Service people reach the inside of an electrical cabinet through an opening in its rear panel, 480 wide and 450 high. Please design what closes it.

From the opening's centre, M5 nuts sit in the panel at x -252, 0 and 252 and y -237, 0 and 237, eight in all, with none at the centre. Other fittings on the panel begin 55 mm outside the opening. One person must be able to lift the piece away and set it down with its earth lead still attached. That lead ends in an M5 ring terminal on the inside, 200 left of centre and 190 below it as seen from outside. There is no load but its own weight. 120 a year.

A flat sheet is enough, because eight screws hold it against a flat panel. It is laser cut from 1.5 mm DC01 and powder coated, with no folds.

At 524 x 494 it laps the opening by 22 mm all round and stays well short of the neighbouring fittings. The lap puts the screw holes 10 mm from the edge. They are 5.5 mm for M5, which allows for scatter in the nuts. The sheet weighs 524 × 494 × 1.5 mm³ of steel, about 3 kg, so one person can handle it. Corners are rounded to 8 mm.

A 5 mm hole at the earth point takes a pressed-in M5 stud. It lies 35 mm or more inside the opening's edges, so terminal and nut clear the panel. Powder insulates, so before coating the stud and a 12 mm circle round it on the inside are masked: the terminal must lie on bare steel to earth the cover.

The part in FreeCAD (millimetres):

```python
"""Rear cover."""

import FreeCAD as App
import Part
from FreeCAD import Vector

CLEAR = {3: 3.4, 4: 4.5, 5: 5.5, 6: 6.6, 8: 9}  # ISO 273, medium
SHEET = 1.5  # panels and covers, bent at a radius of one thickness

HATCH_X, HATCH_W, HATCH_H = 80, 480, 450  # service opening at the rear
HATCH_SCREWS = [(HATCH_X + i * (HATCH_W / 2 + 12), j * (HATCH_H / 2 + 12)) for i in (-1, 0, 1) for j in (-1, 0, 1) if i or j]
COVER_EARTH = (-120, -190)


def pad(width, length, radius, z0, z1):
    box = Part.makeBox(width, length, z1 - z0, Vector(-width / 2, -length / 2, z0))
    corners = [e for e in box.Edges if e.BoundBox.ZLength > (z1 - z0) / 2]
    return box.makeFillet(radius, corners)


def drill(shape, points, d, z, depth):
    holes = [Part.makeCylinder(d / 2, depth, Vector(x, y, z - depth)) for x, y in points]
    return shape.cut(holes)


def shifted(points, x, y):
    return [(a + x, b + y) for a, b in points]


cover = pad(HATCH_W + 44, HATCH_H + 44, 8, 0, SHEET)
cover = drill(cover, shifted(HATCH_SCREWS, -HATCH_X, 0), CLEAR[5], SHEET, SHEET)
cover = drill(cover, shifted([COVER_EARTH], -HATCH_X, 0), 5, SHEET, SHEET)

result = cover
Part.show(result)
```
